Where a 25 mm wide circuit board passes out through the rear wall of a shielded transceiver case, a slit 0.3 mm high is left over the tracks on each of its faces, 23.3 mm wide on one and 25.5 mm on the other, and 10 Gb/s signals inside must not radiate through it. In each half of the case, a pocket 2.8 mm along the board and 23.3 mm across it has its floor 1.0 mm from the board's face. The case must stay insulated from the board's copper; each module takes two seals, 20,000 a year, fitted by hand without wet adhesive.

Even the 23.3 mm slit passes waves from about 300/(2 x 23.3) = 6.4 GHz up, so it has to be filled. Conductive foam would seal best but could join tracks to the case. Foam filled to absorb microwaves damps the leak without joining them. On the wider slit about 1.2 mm stays open at each end, far less than half a wavelength.

The strip is 2.5 x 23 mm, which leaves 0.15 mm of play all round in the pocket. It is 1.5 mm thick and squeezed by a third, to 1.0 mm, so it stays pressed on the board as the parts vary. An adhesive back holds it in its pocket while the case is closed. It has no holes or steps, so the same strip serves both faces and comes off a steel-rule die.

The model, in CadQuery:

```python
"""Shield gasket. Closes the slit on each face of the board"""

import cadquery as cq

FOAM_T = 1.5
SHIELD_L = 23
SHIELD_W = 2.5
length = SHIELD_W
width = SHIELD_L
height = FOAM_T

result = cq.Workplane("XY").box(length, width, height, centered=(True, True, False))
```
